An alarm clock's owner changes its AA cell through the back, with no tools. Design the door. Measure x along the cell and y across it, from its middle; depth inwards from the cover's outer face.

- The cover is 1.8 mm thick. Its opening runs from x = −27.7 to 30.2 and is 18.4 mm wide, then 11.8 mm wide on to x = 34.1. A round lobe, 16.4 mm wide, reaches y = −19.2 at x = 0.
- Pads at x = ±22 reach 1 mm under the door's long edges, at depth 1.8.
- The largest cell, 14.5 mm in diameter, comes up to depth 5.0. It must stay in its bay when the clock is tipped over.
- Between x = 28 and 35, and 6 mm either side of y = 0, the space behind the cover is free to depth 20.
- Between x = −34 and 28, and 7 mm either side of y = 0, it is free to depth 4.3, and over the cell as far as the cell.
- Opening takes 10 N at most, and a careless push must not break anything.
- It may stand 5 mm out at most. No sliding cores, no separate spring; 50,000 a year.

The free space at one end invites a spring moulded with the door, so the whole part is ABS. Two tongues, 2.5 mm long, hook under the cover at the other end, and the door swings shut on them.

The latch is a U, 11 mm wide, 1.3 mm thick and 11 mm deep. Folding the spring gives it length in a narrow space. Two barbs catch 0.8 mm behind the cover's edge. The finger tab moves 1.3 mm before it stops on the door's own end, so a hard push can't overbend it. I estimate 1% strain there and 3.8 to 5.7 N to open, to be tested.

The tab stands 3 mm out and has a lip by which the door is lifted. The lip lies between the barbs, so steel can reach both in a straight pull. For that pull the U's bend is 3.6 mm across: at 3.8 mm its outer leg would lean 0.05 mm the wrong way and drag on the steel. The tab's face behind the lip leans 1° outwards towards the lip, because with the slope of the rest of the tab it would lean 0.06 mm the wrong way. It narrows from 6 mm at the barbs to 5 mm at the lip, so that the mould's two halves don't rub where they meet beside it.

The 1.8 mm plate lies flush on the pads, and its lobe fills the round part of the opening. Two ribs inside stop 0.4 mm from the largest cell and keep it in its bay.

The part in CadQuery (millimetres):

```python
"""Battery door. Drawn lying on its outer face. It hooks under the cover by its tongues and swings shut."""

from math import radians, tan
import cadquery as cq

DRAFT = 1
RIB_DRAFT = 0.5
PLATE = 1.8  # wall of the flat mouldings
ROOT_R = 0.5  # in the inside corners of mouldings
WIDTH = 90
DEPTH = 37.5  # of the case; this, MOVEMENT_DEPTH and CELL_DEPTH count back from the case's front edge
MOVEMENT_DEPTH = 17.2
BAY_FLOOR = 0.8
CELL_D = 14.3
RIB_T = 1.2
DOOR_START, DOOR_END, DOOR_W, DOOR_R = -27.5, 30, 18, 1.5
DOOR_PLAY = 0.2
LOBE_R, LOBE_Y = 8, -11  # a lobe of the door covers the place where a finger lifts the cell out
TONGUE_Y, TONGUE_W, TONGUE_L, TONGUE_T = 4.5, 4, 2.5, 1.2
KEEPER_X, KEEPER_W, KEEPER_PLAY = 12, 9, 0.6  # two ribs keep the cell in its bay
LATCH_W, LATCH_T, LATCH_DEEP, LATCH_SPAN, LATCH_BEND = 11, 1.3, 11, 5.2, 3.6
LATCH_BARB, BARB_W, LATCH_RAMP, LATCH_TAB, LATCH_SLANT = 0.8, 2.5, 4.5, 3, 0.15
PULL_W, PULL_OUT, PULL_T = 5, 1.2, 1.2  # a lip on the tab, between the two barbs, by which the door is lifted
LATCH_GAP = 1.3
CELL_DEPTH = MOVEMENT_DEPTH + BAY_FLOOR + CELL_D / 2
LATCH_START = DOOR_END - LATCH_T
LATCH_END = LATCH_START + LATCH_SPAN
TAB_X = DOOR_END + LATCH_GAP
BARB_X = LATCH_END + DOOR_PLAY + LATCH_BARB
BEND_X, BEND_Z = LATCH_START + LATCH_SLANT + LATCH_BEND / 2, LATCH_DEEP - LATCH_BEND / 2


def mirrored(side):
    """The corners of a symmetric polygon, from those of its right side."""
    return side + [(-x, y) for x, y in reversed(side)]


def latch_section():
    """The door's U-shaped spring, with its finger tab. Pressed home, the tab stops on the door's end."""
    outer, inner = LATCH_BEND / 2, LATCH_BEND / 2 - LATCH_T
    lean = (PLATE + LATCH_TAB) * tan(radians(DRAFT))
    return (
        cq.Workplane("XZ")
        .moveTo(BEND_X - outer, BEND_Z)
        .lineTo(LATCH_START, PLATE)
        .lineTo(DOOR_END, PLATE)
        .lineTo(BEND_X - inner, BEND_Z)
        .threePointArc((BEND_X, BEND_Z + inner), (BEND_X + inner, BEND_Z))
        .lineTo(TAB_X, PLATE)
        .lineTo(TAB_X + lean, -LATCH_TAB)
        .lineTo(LATCH_END - lean, -LATCH_TAB)
        .lineTo(LATCH_END, PLATE)
        .lineTo(TAB_X + LATCH_T, PLATE + LATCH_RAMP)
        .lineTo(BEND_X + outer, BEND_Z)
        .threePointArc((BEND_X, BEND_Z + outer), (BEND_X - outer, BEND_Z))
        .close()
    )


def latch_width():
    """The room between the latch's drafted sides."""
    side = [(LATCH_W / 2 - abs(z - PLATE) * tan(radians(DRAFT)), z) for z in (-LATCH_DEEP, PLATE, 2 * LATCH_DEEP)]
    return cq.Workplane("YZ").polyline(mirrored(side)).close().extrude(WIDTH)


inside = cq.Workplane("XY", origin=(0, 0, PLATE))

door = latch_section().extrude(LATCH_W, both=True)
for y in (BARB_W - LATCH_W / 2, LATCH_W / 2):  # barbs
    barb = (
        cq.Workplane("XZ", origin=(0, y, 0))
        .polyline([(LATCH_END, PLATE), (BARB_X, PLATE + DOOR_PLAY), (BARB_X, PLATE + 3 * DOOR_PLAY),
                   (TAB_X + LATCH_T, PLATE + LATCH_RAMP)])
        .close()
        .extrude(BARB_W)
    )
    door = door.union(barb)
door = door.intersect(latch_width())

lip = cq.Workplane("XY", origin=(LATCH_END, 0, -LATCH_TAB)).box(
    2 * PULL_OUT, PULL_W, PULL_T, centered=(True, True, False)
)
door = door.union(lip)

# The tab's face behind the lip leans out towards it and narrows on the way, to free the steel that comes between the barbs
lean = (PLATE + LATCH_TAB - PULL_T) * tan(radians(DRAFT))
backing = (
    cq.Workplane("XZ")
    .polyline([(LATCH_END - PULL_OUT, PLATE), (LATCH_END, PLATE), (LATCH_END + lean, PULL_T - LATCH_TAB),
               (LATCH_END - PULL_OUT, PULL_T - LATCH_TAB)])
    .close()
    .extrude(PULL_W, both=True)
)
side = [(PULL_W / 2, PULL_T - LATCH_TAB), (LATCH_W / 2 - BARB_W, PLATE)]
backing = backing.intersect(cq.Workplane("YZ").polyline(mirrored(side)).close().extrude(WIDTH))
door = door.union(backing)

plate = (
    cq.Workplane("XY", origin=((DOOR_START + DOOR_END) / 2, 0, PLATE))
    .placeSketch(cq.Sketch().rect(DOOR_END - DOOR_START, DOOR_W).vertices().fillet(DOOR_R))
    .extrude(-PLATE, taper=DRAFT)
)
lobe = (
    inside.center(0, LOBE_Y / 2)
    .slot2D(abs(LOBE_Y) + 2 * LOBE_R, 2 * LOBE_R, 90)
    .extrude(-PLATE, taper=DRAFT)
)
door = door.union(plate.union(lobe))
door = door.edges(cq.selectors.NearestToPointSelector((LATCH_START, 0, PLATE))).fillet(ROOT_R)

tongues = (
    inside.pushPoints([(DOOR_START, -TONGUE_Y), (DOOR_START, TONGUE_Y)])
    .rect(2 * TONGUE_L, TONGUE_W)
    .extrude(TONGUE_T, taper=DRAFT)
)
door = door.union(tongues)

keepers = (
    inside.pushPoints([(-KEEPER_X, 0), (KEEPER_X, 0)])
    .rect(RIB_T, KEEPER_W)
    .extrude(DEPTH - PLATE - CELL_DEPTH - CELL_D / 2 - KEEPER_PLAY, taper=RIB_DRAFT)
)
door = door.union(keepers)
door = door.edges(
    cq.selectors.BoxSelector(
        (-KEEPER_X - RIB_T, -KEEPER_W / 2 - RIB_T, PLATE - 0.01),
        (KEEPER_X + RIB_T, KEEPER_W / 2 + RIB_T, PLATE + 0.01),
    )
).fillet(ROOT_R)

result = door
```
